A cable conduit slides through a plastic holder on top of a robot's forearm, but the holder has to stand beside the machined pad there. The pad is 108 mm long and 36 mm wide, with M6 threads 42 mm each side of its centre, which is zero. Beside it the forearm's round back falls away from about the pad's level; under the holder's screws it is as little as 6 mm lower. The holder's foot is 56 × 34 mm, with two M6 inserts 30 mm apart that are screwed from below. Its middle belongs 17 mm back and 37 mm to the side of zero, turned 17° so that it faces the conduit. The conduit passes 46 mm above the foot and about 21 mm further out; allow a pull of 150 N there, in any direction. Coolant mist reaches the place. 1,500 a year.

A flat plate is enough, since pad and holder can share one level. It is an L: a strip of 104 × 34 mm on the pad, and an ear, 70 mm wide, that reaches 63 mm out from the centre line under the whole foot.

S235, 5 mm thick, is cut by laser and painted. The thickness comes from the holder's screws: an M6 cap head is 6 mm high and could touch the forearm's back, so theirs are countersunk, 3.7 mm deep, and lie flush in the underside. Strength follows easily. 150 N on a 62 mm lever bends the ear with 9.3 N m, or about 32 MPa at the pad's edge.

Two 6.6 mm holes match the pad. The two countersunk holes lie on a line turned by 17°, so the holder is aimed by the plate and needs no setting. All corners are rounded to 5 mm.

CAD program (build123d, mm):

```python
"""Clamp plate."""

import math
from collections import namedtuple
from build123d import *

ELBOW_OFFSET = 35
STOCK = 4
SLIDE = 0.02  # play of a seat that floats along its axis
CLEARANCE = {3: 3.4, 4: 4.5, 5: 5.5, 6: 6.6, 8: 9, 10: 11, 12: 13.5, 20: 22}
MEETS = {"guide": 38, "A4": 24, "A5": 18, "dowel": 7}
Ring = namedtuple("Ring", "pcd count size start", defaults=[0])  # a circle of screws
Motor = namedtuple("Motor", "square corner length flange pilot bolts hole shaft shaft_length key key_way end_thread rotor slot", defaults=[0])
ELBOW_MOTOR = Motor(96, 118, 170, 10, 80, Ring(100, 4, 6, 45), 7, 19, 35, 6, 2.8, 6, 50)
BELT_TAKE_UP = 2  # the A4 and A5 motors slide so far each way in their slots: inward to lay a belt on, outward to tighten it
WRIST_MOTOR = Motor(72, 90, 200, 9, 60, Ring(75, 4, 5, 45), 5.5, 14, 30, 5, 2.3, 0, 36, BELT_TAKE_UP)
Cycloid = namedtuple("Cycloid", "length body flange flange_top seat carrier bore face_ring case_bolts out_bolts case_dowels out_dowels module gear_width")
ELBOW_GEAR = Cycloid(66, 134, 162, 14, 32, 118, 24, 36, Ring(148, 12, 6, 15), Ring(70, 9, 10), Ring(148, 1, 6, 180), Ring(98, 1, 8, 180), 1, 10)
O_RING_RAMP = 3
ELBOW_SEAL = (20, 35, 7)
Belt = namedtuple("Belt", "pitch teeth centres dip land back groove groove_depth face hub hub_length flange bore")  # dip: slope of the span under an idler
ARM_BELT = Belt(5, 32, 95, 0, 0.57, 1.17, 3.4, 2.2, 11, 30, 8, 55, WRIST_MOTOR.shaft)  # HTD 5M, 350 long
Bearing = namedtuple("Bearing", "bore outer width inner_ring")
B6907 = Bearing(35, 55, 10, 41.5)
CLAMP_PITCH = 30
Stop = namedtuple("Stop", "shank depth neck puller sleeve")
ELBOW_STOP = Stop(16, 40, 12, 6, 20)
NOTCH_PIN = (8, 50)
OUT_Y = -114  # both reducers' output faces, where the link arm is bolted on
A3_SEAT_Y = OUT_Y + ELBOW_GEAR.seat
BUFFER_Y = -108  # top of the lugs that carry the buffers and the notches of A2 and A3
ARM_END_X, ARM_END_D, ARM_PILOT = 385, 160, 100
A3_MOTOR_Y = 42
A3_POCKET_D = 126
A3_BUFFER_R = 112
A3_BUFFER_ANGLE = -10
A3_GAUGE_R = 85.5
MOTOR_X = -180
MOTOR_STEP = 25
MOTOR_WALL = 12
WRIST_MOTOR_AT = {"A4": (MOTOR_X + MOTOR_STEP, -ARM_BELT.centres), "A5": (MOTOR_X, ARM_BELT.centres), "A6": (MOTOR_X, 0)}  # x, z
A4_BEARINGS_X = (-97, 365)
SHIELD_SEAT_X, SHIELD_HUB, SHIELD_BOLTS = 371, 70, Ring(90, 3, 4)  # the bearing shield in the arm's mouth
BELT_COVER_Y = 56
LOAD_PAD, ARM_CLAMP_PAD = (-132, 143), (140, 64)  # x, z
CLAMP_PLATE = (104, 34, 5)
HOLDER_AT, HOLDER_TURN, PLATE_EAR = (-17, 37), 17, (70, 63)  # on the clamp plate
LEDGE_AT, LEDGE_SIZE = (-148, 102), (62, 24)  # seat of the loop bracket, over the belt cover
HOUSING_BOLTS, HOUSING_DOWEL = Ring(139, 8, 6, 22.5), [(0, -65)]  # the heads pass the roll flange, so that the wrist comes off whole


def level(z, side=1, x=0, y=0):
    """A face that looks up or down."""
    return Plane((x, y, z), x_dir=(1, 0, 0), z_dir=(0, 0, side))


def across(y, side, x=0, z=0):
    """A face that looks to the far (1) or the near side (-1)."""
    return Plane((x, y, z), x_dir=(1, 0, 0), z_dir=(0, side, 0))


def along(x, side=1, z=0, y=0):
    """A face that looks forward or backward."""
    return Plane((x, y, z), x_dir=(0, side, 0), z_dir=(side, 0, 0))


def polar(r, angle):
    return r * math.cos(math.radians(angle)), r * math.sin(math.radians(angle))


def spots(ring):
    return [polar(ring.pcd / 2, ring.start + 360 * k / ring.count) for k in range(ring.count)]


CENTRE = ((0, 0),)
Facing = namedtuple("Facing", "name on d over cored", defaults=[STOCK + 1, 0])
Pad = namedtuple("Pad", "name on size over", defaults=[STOCK + 1])
Recess = namedtuple("Recess", "name on d depth over cored fit at ramp", defaults=[0, 0, False, CENTRE, 0])
Window = namedtuple("Window", "name on size radius depth")
Drilled = namedtuple("Drilled", "name on at d depth reamed", defaults=[False])
Tapped = namedtuple("Tapped", "name on at size depth pitch hole", defaults=[None, None])


def ring_tapped(name, on, ring, depth):
    return Tapped(name, on, spots(ring), ring.size, depth)


def ring_reamed(name, on, ring, depth):
    return Drilled(name, on, spots(ring), ring.size, depth, True)


def oil_port(name, on, depth, size=10):
    """Thread of a DIN 906 taper plug, M10x1 or M8x1."""
    return Tapped(name, on, CENTRE, size, 11, 1, depth)


def stop_socket(stop, on, at=CENTRE):
    return Recess("stop pins", on, stop.shank, stop.depth, fit=True, at=at)


def earth_seat(on, depth):
    return [Recess("earth seat", on, 24, 0, STOCK + 1), Tapped("earth screw", on, CENTRE, 6, depth)]


def find(cuts, name):
    return next(cut for cut in cuts if cut.name == name)


CLAMP_HOLES = [(-CLAMP_PITCH / 2, 0), (CLAMP_PITCH / 2, 0)]


def elbow(y, side):
    return across(y, side, 0, ELBOW_OFFSET)


A3_BUFFERS = [polar(A3_BUFFER_R, A3_BUFFER_ANGLE)]
A3_FLOOR_Y = OUT_Y + ELBOW_GEAR.length + 4
A3_PLUGS = [level(ELBOW_OFFSET + 75, 1, x, A3_FLOOR_Y - 2) for x in (-32, 32)]  # filler and vent
ARM_EARTH = across(55, 1, -89, 5)
LEDGE = across(BELT_COVER_Y, 1, *LEDGE_AT)
BELT_PAD = across(BELT_COVER_Y, 1)
BELT_COVER_SCREWS = [(x, -z) for x, z in ((-173.5, 84), (-173.5, 23), (-173.5, -38), (-148.5, -84), (-112, -84), (-112, -28), (-112, 28), (-112, 84))]
A3_NOTCH, A3_NOTCH_PROUD = across(A3_SEAT_Y, -1, 0, ELBOW_OFFSET + A3_GAUGE_R), A3_SEAT_Y - BUFFER_Y
ARM_CUTS = [
    Recess("A3 reducer face", elbow(A3_SEAT_Y, -1), ELBOW_GEAR.flange + 1, 0, A3_SEAT_Y - BUFFER_Y + STOCK + 1, ELBOW_GEAR.body - 16),
    Recess("A3 reducer bore", elbow(A3_SEAT_Y, -1), ELBOW_GEAR.body, A3_FLOOR_Y - A3_SEAT_Y - STOCK - 1, cored=ELBOW_GEAR.body - 18, fit=True, ramp=O_RING_RAMP),
    Recess("A3 oil room", elbow(A3_FLOOR_Y - STOCK - 1, -1), ELBOW_GEAR.body - 1, STOCK + 1),
    Recess("A3 pinion hole", elbow(A3_FLOOR_Y, -1), 28, 13),
    Recess("A3 seal seat", elbow(A3_FLOOR_Y, -1), ELBOW_SEAL[1], ELBOW_SEAL[2], cored=28, fit=True),
    ring_tapped("A3 reducer screws", elbow(A3_SEAT_Y, -1), ELBOW_GEAR.case_bolts, 19),
    ring_reamed("A3 reducer dowels", elbow(A3_SEAT_Y, -1), ELBOW_GEAR.case_dowels, 11),
    Recess("A3 buffer seat", elbow(BUFFER_Y, -1), 60, 0, STOCK + 1, at=[polar(A3_BUFFER_R - 13, A3_BUFFER_ANGLE)]),
    stop_socket(ELBOW_STOP, elbow(BUFFER_Y, -1), A3_BUFFERS),
    Recess("notch pin seat", A3_NOTCH, 14, 0, STOCK + 1),
    Drilled("notch pin", A3_NOTCH, CENTRE, NOTCH_PIN[0], NOTCH_PIN[1] - A3_NOTCH_PROUD + 1, True),
    Recess("A3 motor pocket", elbow(A3_MOTOR_Y, 1), A3_POCKET_D, 0, 26),
    Recess("A3 motor pilot", elbow(A3_MOTOR_Y, 1), ELBOW_MOTOR.pilot, 13, fit=True),
    ring_tapped("A3 motor screws", elbow(A3_MOTOR_Y, 1), ELBOW_MOTOR.bolts, 14),
    Pad("belt cover pad", across(BELT_COVER_Y, 1, -141), (82, 190)),
    Tapped("belt cover", BELT_PAD, BELT_COVER_SCREWS, 4, 9),
    Pad("ledge", LEDGE, (LEDGE_SIZE[0] + 4, LEDGE_SIZE[1] + 4)),
    Tapped("loop bracket", LEDGE, CLAMP_HOLES, 6, 15),
    *earth_seat(ARM_EARTH, 10),
    Facing("wrist face", along(ARM_END_X), ARM_END_D + 4, 7, SHIELD_HUB),
    Recess("wrist pilot", along(ARM_END_X), ARM_PILOT, ARM_END_X - SHIELD_SEAT_X, cored=SHIELD_HUB, fit=True),
    ring_tapped("wrist screws", along(ARM_END_X), HOUSING_BOLTS, 16),
    Drilled("wrist dowel", along(ARM_END_X), HOUSING_DOWEL, 6, 21 - MEETS["dowel"], True),
    ring_tapped("shield screws", along(SHIELD_SEAT_X), SHIELD_BOLTS, 11),
    Pad("motor plate", along(MOTOR_X, -1, 46), (100, 200)),
    Recess("A4 motor face", along(WRIST_MOTOR_AT["A4"][0], -1, WRIST_MOTOR_AT["A4"][1]), WRIST_MOTOR.corner + 2 * BELT_TAKE_UP, 0, STOCK + 1, WRIST_MOTOR.pilot - 10),
    *[cut for x, z in WRIST_MOTOR_AT.values() for cut in (
        Recess("motor pilot", along(x, -1, z), WRIST_MOTOR.pilot + 2 * BELT_TAKE_UP * (z != 0), MOTOR_WALL + 3, cored=WRIST_MOTOR.pilot - 10, fit=True),
        ring_tapped("motor screws", along(x, -1, z), WRIST_MOTOR.bolts, 16))],
    Recess("rear bearing seat", along(A4_BEARINGS_X[0] - 3, -1), B6907.outer + SLIDE, 23, cored=B6907.outer - 10, fit=True),
    *[cut for on in A3_PLUGS for cut in (Recess("A3 oil seat", on, 16, 0, 11), oil_port("A3 oil", on, 21))],
    Pad("load pad", level(LOAD_PAD[1], 1, LOAD_PAD[0]), (36, 76)),
    Tapped("load screws", level(LOAD_PAD[1], 1, LOAD_PAD[0]), [(0, -22), (0, 22)], 8, 10),
    Window("clamp pad", level(ARM_CLAMP_PAD[1] + 42, 1, ARM_CLAMP_PAD[0]), (CLAMP_PLATE[0] + 12, 44), 11, 42),
    Tapped("clamp plate", level(ARM_CLAMP_PAD[1], 1, ARM_CLAMP_PAD[0]), [(-42, 0), (42, 0)], 6, 13),
]
HOLDER_SEAT = Pos(*HOLDER_AT, CLAMP_PLATE[2]) * Rot(0, 0, HOLDER_TURN)
PLATE_HOLES = [tuple((HOLDER_SEAT * Pos(*hole)).position)[:2] for hole in CLAMP_HOLES]


def plate_outline():
    with BuildSketch() as flat:
        Rectangle(*CLAMP_PLATE[:2])
        with Locations((-CLAMP_PLATE[0] / 2, 0)):
            Rectangle(*PLATE_EAR, align=Align.MIN)
        fillet(flat.vertices(), 5)
        with Locations(*find(ARM_CUTS, "clamp plate").at):
            Circle(CLEARANCE[6] / 2, mode=Mode.SUBTRACT)
    return flat.face()


SUNK_HEAD = 13.44

with BuildPart() as plate:
    extrude(plate_outline(), CLAMP_PLATE[2])
    with Locations(level(0, -1)), Locations(*[(x, -y) for x, y in PLATE_HOLES]):
        CounterSinkHole(CLEARANCE[6] / 2, SUNK_HEAD / 2, counter_sink_angle=90)

result = plate.part
```
